This panel closes the rear of the hood. The datum is the middle of its lower edge.

- The hood's sides are 1,063 mm apart inside. Their rear edges rise upright for 230 mm, then slope forward at 30.5 degrees from upright to the roof, about 685 mm up. Roof and sides meet in a 25 mm radius.
- Two M8 threads in the frame lie 30 mm up, 400 mm either side.
- Switches and the charging inlet stand behind the slope, 540 mm up and within 240 mm of the middle. Hands must reach them.
- A lid, 983 mm wide, covers the slope down to 460 mm up. Its latch sits 205 mm down the slope from the panel's top edge; a 40 mm cam must hook behind the panel.
- Under the lid, a separate upstand, 18 mm high, is welded to the panel above and beside the opening for the hands. It leads rain past.
- An emergency stop and an aerial with an upright 240 mm whip, both for 22 mm holes, must stay outside the lid.

Rain and knocks are daily. 150 a year.

One sheet with one bend follows the sides' edges from skirt to roof, so there is no seam across the back to leak. It is 1.5 mm DC01, laser-cut, folded and welded into the hood. The upper corners are cut away to fit under the rounded shoulders.

The hatch is 940 x 170 mm with 20 mm corners, between 55 and 225 mm down the slope. That spans about 490 to 635 mm above the lower edge, with the switches in its height. Its lower edge lies 20 mm below the latch's centre, so the 40 mm cam laps 20 mm behind the sheet.

The stop button's 22.4 mm hole is 400 mm up and 380 mm to one side, below the lid and easy to hit. The aerial's is at the same height, 510 mm out on the other side, so its whip rises 14 mm clear of the lid. Two 9 mm holes take the M8 screws.

The model, in build123d:

```python
"""Hood back, where it stands in the machine: y runs to the rear and z up from the ground. The datum, the middle of the lower edge, is at (0, 1495, 230)."""

import math
from build123d import *

SIDES = (1, -1)
CLEAR = {3: 3.4, 4: 4.5, 5: 5.5, 6: 6.6, 8: 9, 10: 11, 12: 13.5}  # ISO 273 clearance holes
BODY_W, BODY_REAR, BAY_Z = 1066, 1495, 200
RAIL = 30
HOOD_T = 1.5
HOOD_R = 25
HOOD_TOP = 915
HOOD_RIDGE, HOOD_KNEE, SKIRT_Z = 1242, 460, BAY_Z + RAIL
REAR_LUG_X = 400
REAR_SCREW_Z = SKIRT_Z + 30
STOP_BUTTON = (380, 630)
AERIAL = (-510, 630)
HOOD_HATCH = (470, -225, -55)
BACK_SLOPE = (BODY_REAR - HOOD_RIDGE) / (HOOD_TOP - HOOD_R - HOOD_KNEE)
PANEL_HOLE = 22.4


def upward(edges):
    face = Face(Wire(edges))
    return face if face.normal_at().Z > 0 else -face


def outline(*points):
    """A flat face through corners (x, y) or (x, y, radius)."""
    turns = []
    for k, point in enumerate(points):
        p, before, after = (Vector(q[0], q[1]) for q in (point, points[k - 1], points[(k + 1) % len(points)]))
        a, b, r = (before - p).normalized(), (after - p).normalized(), point[2] if len(point) > 2 else 0
        half = math.acos(max(-1, min(1, a.dot(b)))) / 2
        turns.append((p + a * r / math.tan(half), p + (a + b).normalized() * (r / math.sin(half) - r), p + b * r / math.tan(half)) if r else (p, None, p))
    return joined(turns)


def joined(turns):
    edges = []
    for k, (start, middle, end) in enumerate(turns):
        if middle is not None:
            edges.append(Edge.make_three_point_arc(start, middle, end))
        if (turns[(k + 1) % len(turns)][0] - end).length > 1e-6:
            edges.append(Edge.make_line(end, turns[(k + 1) % len(turns)][0]))
    return upward(edges)


def folded(path, t, r=None):
    """The section of a sheet of thickness t that lies to the left of path, bent to the inside radius r."""
    r, points = r or t, [Vector(p) for p in path]
    ways = [(b - a).normalized() for a, b in zip(points, points[1:])]
    right, left = [], []
    for k, p in enumerate(points):
        a, b = ways[max(k - 1, 0)], ways[min(k, len(ways) - 1)]
        q, turn = p + Vector(-a.Y - b.Y, a.X + b.X) * t / (1 + a.dot(b)), a.cross(b).Z
        outer, inner = (0, 0) if abs(turn) < 1e-9 else (r + t, r) if turn > 0 else (r, r + t)
        right.append((p.X, p.Y, outer))
        left.append((q.X, q.Y, inner))
    return outline(*right, *left[::-1])


def oblong(x0, x1, y0, y1, r=0):
    return outline((x0, y0, r), (x1, y0, r), (x1, y1, r), (x0, y1, r))


def discs(spots, d):
    return Sketch([Pos(*p) * Face(Wire.make_circle(d / 2)) for p in spots])


def disc(d, at=(0, 0)):
    return discs([at], d)


def side_view(x):
    """A sketch plane (y, z) that faces +x."""
    return Plane.YZ.offset(x)


def front_view(y):
    """A sketch plane (x, z) that faces -y."""
    return Plane.XZ.offset(-y)


def back_y(z, out=0):
    """Where the hood's sloping back, or a face so far outside it, passes that height."""
    return BODY_REAR - (z - HOOD_KNEE) * BACK_SLOPE + out * math.hypot(1, BACK_SLOPE)


def shoulder_cut(side, x, top, rise):
    """What a panel loses at its upper corner, under the hood's rounded edge."""
    return outline((side * (x + 1), top - rise), (side * x, top - rise), (side * (x - 0.13 * HOOD_R), top - 0.5 * rise), (side * (x - 0.5 * HOOD_R), top - 0.13 * rise), (side * (x - HOOD_R), top), (side * (x - HOOD_R), top + 1), (side * (x + 1), top + 1))


def on_slope(x, z):
    """A place on the hood's sloping back: z points out of it, y up the slope."""
    return Plane((x, back_y(z), z), (-1, 0, 0), (0, 1, BACK_SLOPE))


SLOPE = on_slope(0, HOOD_TOP - HOOD_T)

x, top = BODY_W / 2 - HOOD_T, HOOD_TOP - HOOD_T
with BuildPart() as back:
    extrude(side_view(0) * folded([(BODY_REAR, SKIRT_Z), (BODY_REAR, HOOD_KNEE), (back_y(top), top)], HOOD_T), x, both=True)
    for cut in (*[shoulder_cut(s, x, 0, 1.2 * HOOD_R) for s in SIDES], oblong(-HOOD_HATCH[0], *HOOD_HATCH, 20)):
        extrude(SLOPE * cut, -HOOD_T, mode=Mode.SUBTRACT)
    for spot in (STOP_BUTTON, AERIAL):
        extrude(on_slope(*spot) * disc(PANEL_HOLE), -HOOD_T, mode=Mode.SUBTRACT)
    extrude(front_view(BODY_REAR) * discs([(s * REAR_LUG_X, REAR_SCREW_Z) for s in SIDES], CLEAR[8]), HOOD_T, mode=Mode.SUBTRACT)

result = back.part
```
